A sheet-steel skirt covers the side of a robot's track. It comes off often, for cleaning out mud and changing tracks. This part holds it away from the plate behind and takes its bolt.

- Plate: 2.5 mm mild steel, with a 16.3 mm hole at each place. Its outer face is the datum.
- Bolt: M10 x 16 button head, 5.5 high, put in from outside through the 1.5 mm skirt.
- Other bolt heads on the plate stand 5.5 out under the skirt and must not touch it.
- The skirt bolt's head may reach 15.5 from the datum, the limit of the robot's width.
- Nobody can reach a nut behind the plate.
- Two of these carry a skirt of about 1.5 kg, plus knocks from door frames.
- Forty a year.

With no access behind, the thread has to be in the part itself. It is a turned boss of S235, tapped M10 right through and welded to the plate, which is of the same steel.

A spigot of 16 diameter and 2.5 long drops into the plate's hole and centres the boss for welding. It also lengthens the thread to 11 mm, a little over one bolt diameter.

The width limit sets the length: 15.5 less a 5.5 head and a 1.5 skirt leaves 8.5. The skirt then clears the other bolt heads by 3. The body is 22 across, which gives the skirt a flat seat and the weld a shoulder to run round. The thread is masked when boss and plate are painted together.

The model, in build123d:

```python
"""Skirt spacer. A tapped boss, welded into the outer plate."""

from build123d import *

SKIRT_Y = 344.5  # 700 over the bolt heads
TRACK_Y = 252
AXLE_L = 160
PLATE_T = 2.5
OUTER_IN = TRACK_Y + AXLE_L / 2
SKIRT_T = 1.5
SPACER_D = 22
SPACER_SPIGOT = 16
SPACER_L = SKIRT_Y - SKIRT_T - OUTER_IN - PLATE_T


def half_section(*points, edge=0.5):
    """The section of a turned piece from (diameter, z) points, its outer corners chamfered. A third number is that corner's own chamfer."""
    flat = [Vector(p[0] / 2, p[1]) for p in points]
    hand = sum(a.cross(b).Z for a, b in zip(flat, flat[1:] + flat[:1]))
    outline = []
    for k, p in enumerate(flat):
        back, ahead = flat[k - 1] - p, flat[(k + 1) % len(flat)] - p
        size = points[k][2] if len(points[k]) > 2 else min(edge, back.length / 3, ahead.length / 3)
        square = abs(back.normalized().dot(ahead.normalized())) < 0.1
        if size and square and p.X > 0 and ahead.cross(back).Z * hand > 0:
            outline += [p + back.normalized() * size, p + ahead.normalized() * size]
        else:
            outline.append(p)
    return Plane.XZ * Face(Wire.make_polygon(outline))


with BuildPart() as spacer:
    revolve(half_section((10, -PLATE_T), (SPACER_SPIGOT, -PLATE_T), (SPACER_SPIGOT, 0), (SPACER_D, 0), (SPACER_D, SPACER_L), (10, SPACER_L)), Axis.Z)

result = spacer.part
```
